Two bayonet receptacles on a servo motor need a sealed box that also earths their metal shells to the flat pad below it. With the pad as height zero and the box's front as depth zero, the receptacles face forward, 35 mm apart and 19.2 up; each has a 31 mm square flange, a 21 mm body that reaches 11.6 mm in, and four M2.5 screws on a 24.6 mm square that reach 3.2 mm into the front. M3 threads in the pad lie 4.8 mm back on the centre line and 32.5 back at 29.3 to each side, the pad runs from 1.7 to 37.5 back, wires rise through an opening in it from 9.2 to 33.2 back, 61 mm wide as far as 22.7 and narrowed to 52 from 27.2 on, and a 1 mm rubber gasket round it must be squeezed by a fifth; there is room for 75 mm of width, 42 of depth and 46 of height, no screw hole may leak (IP51), and 6,000 a year are needed.

The box is die-cast in A380, open side down, with walls of 1.9 mm. A slide forms the two receptacle holes, which are then milled to 21.5 mm.

The front wall is 5.6 mm thick because its M2.5 holes must stay blind: drilled 4.6 mm deep, they leave at least 0.9 mm of metal behind the drill's point. The front is milled flat, and bare metal there earths the receptacles.

The front pad screw passes between the receptacles and down through the whole box. A cast tube, 8.8 mm across at its foot, closes it off from the wiring. The body's rear corners are cut off, which leaves a 2.5 mm foot outside the walls for the other two screws.

Three lands stand 0.8 mm below the gasket's face, one beside each screw. They meet the pad, so the 1 mm gasket is squeezed by 0.2 mm however hard the screws are tightened.

CAD program (build123d, mm):

```python
"""Connector box: x runs forward from its front, y across, and z up from the gasket's face, 0.8 above the pad.

PAD_TOP, BOX_BASE and SOCKET_HEIGHT are heights over the middle of the motor's shaft.
"""

import functools
import math
from build123d import *

STOCK = 0.5  # left on faces that are machined
DRAFT_IN = 2.5
TAP_DRILL = {2.5: 2.05, 3: 2.5, 4: 3.3, 6: 5}
M3_CLEAR = 3.4
HOUSING_W = 98
PAD_TOP = HOUSING_W / 2
BOX_W = 68
BOX_H = 34
BOX_L = 36
BOX_TOP_L, BOX_BACK_W, BOX_BACK_H, BOX_EDGE = 11.5, 41, 23, 3.2
BOX_WALL, BOX_FRONT_WALL, CUTOUT_DEPTH = 1.9, 5.6, 8.5
BOX_THREAD, BOX_DRILLED = 3.9, 4.6  # blind, M2.5
FOOT_L, FOOT_T, FOOT_BLEND = 37.3, 2.5, 1.2
BOX_SCREWS = [(-4.8, 0), (-32.5, 29.3), (-32.5, -29.3)]
SPOT_D, SPOT_DEPTH = 7, 0.6
TUBE_OD, TUBE_DRAFT = 8.8, 1.7  # closes the long screw off from the wiring
GASKET_GAP = 0.8
LAND_FRONT, LAND_W, LAND_REAR = -1.9, 12, -28  # a land beside each screw seats the box on the pad
LAND_BACK = -3.7  # the front land ends here, so that the front wall seals on the gasket behind it
BOX_BASE = PAD_TOP + GASKET_GAP
SOCKET_APART, SOCKET_HEIGHT = 35, 68.2
SOCKET_SCREWS = 24.6
SOCKET_CUTOUT = 21.5


def slope(angle):
    return math.tan(math.radians(angle))


LANDS = [((LAND_BACK, LAND_FRONT), (-LAND_W / 2, LAND_W / 2)), *[((-FOOT_L, LAND_REAR), sorted((y, math.copysign(BOX_W / 2, y)))) for _, y in BOX_SCREWS[1:]]]  # from and to, in x and in y
SOCKETS = [(side * SOCKET_APART / 2, SOCKET_HEIGHT - BOX_BASE) for side in (-1, 1)]
FLANGE_SCREWS = [(i * SOCKET_SCREWS / 2, j * SOCKET_SCREWS / 2) for i in (-1, 1) for j in (-1, 1)]


def section(points):
    """A face through (radius, z) points, to revolve about z; a third value rounds that corner."""
    return Plane.XZ * rounded(points)


def disc(diameter):
    return Face(Wire.make_circle(diameter / 2))


def rounded(corners):
    """A flat face through (x, y) or (x, y, radius) corners."""
    with BuildSketch() as outline:
        Polygon(*[c[:2] for c in corners], align=None)
        for c in corners:
            if len(c) > 2:
                fillet(outline.vertices().sort_by_distance((*c[:2], 0))[0], c[2])
    return outline.face()


def drafted(face, start, end, angle, edge=0):
    """The flat face, put at z = start, drawn to z = end and shrinking by the draft angle; the far edge may be rounded."""
    face = face if face.normal_at().Z > 0 else -face
    solid = Solid.extrude_taper(face, (0, 0, abs(end - start)), angle)
    if edge:
        solid = solid.fillet(edge, solid.faces().sort_by(Axis.Z)[-1].edges())
    return Pos(0, 0, start) * (solid if end > start else solid.mirror(Plane.XY))


def tapped(size, thread, drilled):
    """What drill and tap take out, from z = 0 downward."""
    r = TAP_DRILL[size] / 2
    return Solid.revolve(section([(0, 0), (size / 2, 0), (size / 2, -thread), (r, -thread), (r, -drilled), (0, -drilled - r * slope(20))]), 360, Axis.Z)


BOX_SOLE = -GASKET_GAP - STOCK  # as cast


def box_body(front, wall, edge):
    """The box's outside (wall 0) or the room in it: a drafted plan under a roof that slopes to the back."""
    half, back, lean = BOX_W / 2 - wall, -BOX_L + wall, math.atan2(BOX_H - BOX_BACK_H, BOX_L - BOX_TOP_L)
    right = [(front, half), (-BOX_TOP_L + wall / 4, half), (back, BOX_BACK_W / 2 - wall / 2)]
    with BuildPart() as body:
        add(drafted(rounded(right + [(x, -y) for x, y in right[::-1]]), BOX_SOLE, BOX_H - wall, DRAFT_IN if wall else 1))
        split(bisect_by=Plane((-BOX_TOP_L, 0, BOX_H), z_dir=(-math.sin(lean), 0, math.cos(lean))).offset(-wall), keep=Keep.BOTTOM)
        ends = body.faces().sort_by(Axis.Z)[0].edges() + ([] if wall else body.faces().sort_by(Axis.X)[-1].edges())
        fillet([e for e in body.edges() if e not in ends], edge)
    return body.part


def socket_cores():
    return [Plane.YZ * Pos(*s) * drafted(disc(SOCKET_CUTOUT - STOCK), 3 * STOCK, -CUTOUT_DEPTH, DRAFT_IN) for s in SOCKETS]


@functools.cache
def box_casting():
    with BuildPart() as box:
        add(box_body(2 * STOCK, 0, BOX_EDGE))
        with BuildSketch(Plane.XY.offset(BOX_SOLE)):  # foot, blended into the walls and then cut to size
            Rectangle(4 * FOOT_L, 2 * BOX_W)
        extrude(amount=FOOT_T - BOX_SOLE)
        fillet(box.faces().filter_by_position(Axis.Z, FOOT_T - 0.1, FOOT_T + 0.1)[0].inner_wires()[0].edges(), FOOT_BLEND)
        add(drafted(rounded([(2 * STOCK, -BOX_W / 2), (2 * STOCK, BOX_W / 2), (-FOOT_L, BOX_W / 2, 1.5), (-FOOT_L, -BOX_W / 2, 1.5)]), BOX_SOLE, BOX_H + 1, 1), mode=Mode.INTERSECT)
        add(box_body(-BOX_FRONT_WALL, BOX_WALL, 1), mode=Mode.SUBTRACT)
        with Locations(BOX_SCREWS[0]):  # tube round the long screw
            add(drafted(disc(TUBE_OD), BOX_SOLE, BOX_H - BOX_WALL / 2, -1))
            add(drafted(disc(SPOT_D), BOX_H, BOX_H - SPOT_DEPTH, 10), mode=Mode.SUBTRACT)
            add(drafted(disc(M3_CLEAR), BOX_H - SPOT_DEPTH, BOX_SOLE, -TUBE_DRAFT), mode=Mode.SUBTRACT)
        with Locations(*BOX_SCREWS[1:]):
            Hole(M3_CLEAR / 2)
        add(socket_cores(), mode=Mode.SUBTRACT)
    return box.part


def lands(margin):
    return [rounded([(x0 - margin, y0 - margin), (x1 + margin, y0 - margin), (x1 + margin, y1 + margin), (x0 - margin, y1 + margin)]) for (x0, x1), (y0, y1) in LANDS]


with BuildPart() as box:
    add(box_casting())
    split(bisect_by=Plane.XY.offset(-GASKET_GAP), keep=Keep.TOP)
    with BuildSketch():  # the gasket's face, round the lands
        Rectangle(4 * FOOT_L, 2 * BOX_W)
        add(lands(0), mode=Mode.SUBTRACT)
    extrude(amount=-GASKET_GAP, mode=Mode.SUBTRACT)
    split(bisect_by=Plane.YZ, keep=Keep.BOTTOM)
    with Locations(Plane.YZ), Locations(*SOCKETS):
        Hole(SOCKET_CUTOUT / 2, CUTOUT_DEPTH)
        with Locations(*FLANGE_SCREWS):
            add(tapped(2.5, BOX_THREAD, BOX_DRILLED), mode=Mode.SUBTRACT)

result = box.part
```
